Design the arm that carries two motors, back to back, on a camera quadcopter. Measure along the arm from the craft's vertical axis.

At the root, two split clamps of 25 mm bore and 10 mm width are centred at 75 and 140 mm. A 3 mm pin stands up into the bottom of the inner one, at 75 mm, and must set the arm's depth and twist as it slides in. At the tip, two pairs of saddles, also 25 mm in bore and 26 mm long, are centred at 484 and 516 mm. Each saddle has a 4 mm peg at its middle, above and below.

The motors stand at 500 mm and together lift up to 78 N. Their leads run inside the arm, with plugs 21 by 8 mm. A cap will be made to fit the open tip. The shop cannot work carbon. We build 400 arms a year.

The clamps call for a round 25 mm outside, and the plugs for a bore over 21 mm. A drawn 7075 tube with a 1 mm wall leaves 23 mm. It only has to be sawn, notched and drilled.

The worst bending is at the outer root clamp's face, at 145 mm: 78 N × 355 mm = 27.7 N m. On a section modulus of 435 mm³ that is 64 MPa, and the motors rise about 3 mm. So stiffness matters more than strength, and 7075 is about as stiff as common carbon laminate.

The tube runs from 69 to 529 mm, 460 in all. It passes the inner clamp by 1 mm and ends flush with the outer saddle, so every clamp grips over its full width. A 3.1 mm notch in the lower wall seats on the pin 6 mm from the end. Two 4 mm holes through both walls, at 415 and 447 mm from that end, take the pegs and keep the motors upright.

The model, in CadQuery:

```python
"""The arm (boom), along x from its root end, which lies 69 mm from the craft's axis; z is up."""

import cadquery as cq

TUBE_WALL = 1
ROOT_CLAMP_AT = (75, 140)
PIN_D = 3
MOTOR_R = 500
BOOM_D, BOOM_START, BOOM_L = 25, 69, 460
NOTCH_L, NOTCH_W = ROOT_CLAMP_AT[0] - BOOM_START, PIN_D + 0.1
MOUNT_HALF = BOOM_START + BOOM_L - MOTOR_R
TIP_CLAMP_L = 26
PEG_D = 4

TIP_CLAMP_X = MOUNT_HALF - TIP_CLAMP_L / 2
PEG_HOLES = [(MOTOR_R - BOOM_START + side * TIP_CLAMP_X, 0) for side in (1, -1)]

# the notch that seats on the locating pin
notch = cq.Workplane("XY").slot2D(2 * NOTCH_L + NOTCH_W, NOTCH_W).extrude(-BOOM_D)
pegs = cq.Workplane("XY").pushPoints(PEG_HOLES).circle(PEG_D / 2).extrude(BOOM_D, both=True)

boom = (
    cq.Workplane("YZ")
    .circle(BOOM_D / 2)
    .circle(BOOM_D / 2 - TUBE_WALL)
    .extrude(BOOM_L)
    .cut(notch)
    .cut(pegs)
)

result = boom
```
